A spray gun's trigger opens the paint by pushing a collar on the needle. This cross pin, carried by the trigger, does the pushing, and the needle runs through the middle of it.

1. The nylon trigger's forks are 19.5 mm apart inside and 27.2 mm outside. Their bosses are 11.2 mm across and will be holed to suit.
2. The pin crosses the body in a slot 9 mm high and 14 mm long.
3. The needle is 3 mm across, midway between the forks. During a pull the pin tilts 5.4 degrees each way and moves 0.2 mm up and down relative to it, and must not rub.
4. The needle's collar, 6.6 mm across, bears on the pin's rear with up to 360 N. The collar's place will follow from your pin.
5. The pin may not turn in the trigger.
6. It must be removable for service and bear thinner.
7. 20,000 a year.

The hole for the needle decides the size. With the tilt and the 0.2 mm shift, a 3 mm needle needs a 4.4 mm hole. The collar bears on both sides of it, so half the load acts about 9 mm from the middle of each boss. In a 7.95 mm pin the section left at the hole has a modulus of 11.7 mm³, and 180 x 9/11.7 gives about 140 MPa. A 6 mm pin would see over 900 MPa. The pin still passes the 9 mm slot.

Two flats, 6.8 mm apart and parallel to the hole, run from 22.5 mm under the head to the tail. They key the pin in one fork, so the hole always faces the needle.

A domed head, 9.6 mm across, holds one side and a DIN 6799 clip in a 7 mm groove the other, with 0.25 mm of side play. The pin is stainless steel 304, cold-headed with its flats and then cross-drilled.

The model, in CadQuery:

```python
"""Drive pin."""

import math

import cadquery as cq

PLAY = 0.1
MOULDED_PLAY = 0.25
DRIVE_D = 8
TRIGGER_BOSS_X = 13.6
DRIVE_HEAD_R = 4.8
PIN_HEAD_T = 2.2
PIN_RIM = 1
PIN_DOME_R = 10
PIN_TAIL = 1.5
NEEDLE_HOLE_D = 4.4
DRIVE_AF, DRIVE_FLAT_Z = 6.8, 22.5  # two flats key the drive pin's tail in the trigger, with its hole toward the needle
DRIVE_CLIP = (7, 14, 0.9)
PIN_GRIP = 2 * TRIGGER_BOSS_X + MOULDED_PLAY


def drive_flats(af):
    return (
        cq.Workplane("XY", origin=(0, 0, DRIVE_FLAT_Z))
        .rarray(1, af + DRIVE_D, 1, 2)
        .rect(2 * DRIVE_D, DRIVE_D)
        .extrude(PIN_GRIP)
    )


def turned_pin(d, head_r, clip):
    r, width = (d - PLAY / 2) / 2, clip[2] + 0.05
    end = PIN_GRIP + width + PIN_TAIL
    # the dome rounds the corner between the head's flat end and its sloping side
    slope = math.atan2(PIN_HEAD_T - PIN_RIM, head_r / 2)
    reach = PIN_DOME_R * math.tan(slope / 2)
    return (
        cq.Workplane("XZ")
        .moveTo(0, -PIN_HEAD_T)
        .lineTo(head_r / 2 - reach, -PIN_HEAD_T)
        .tangentArcPoint(
            (head_r / 2 + reach * math.cos(slope), -PIN_HEAD_T + reach * math.sin(slope)),
            relative=False,
        )
        .lineTo(head_r, -PIN_RIM)
        .lineTo(head_r, 0)
        .lineTo(r, 0)
        .lineTo(r, PIN_GRIP)
        .lineTo(clip[0] / 2, PIN_GRIP)
        .lineTo(clip[0] / 2, PIN_GRIP + width)
        .lineTo(r, PIN_GRIP + width)
        .lineTo(r, end)
        .lineTo(0, end)
        .close()
        .revolve(360, (0, 0, 0), (0, 1, 0))
    )


# the needle passes here
needle_hole = (
    cq.Workplane("YZ", origin=(0, 0, TRIGGER_BOSS_X))
    .circle(NEEDLE_HOLE_D / 2)
    .extrude(DRIVE_D, both=True)
)

result = (
    turned_pin(DRIVE_D, DRIVE_HEAD_R, DRIVE_CLIP)
    .cut(drive_flats(DRIVE_AF))
    .cut(needle_hole)
)
```
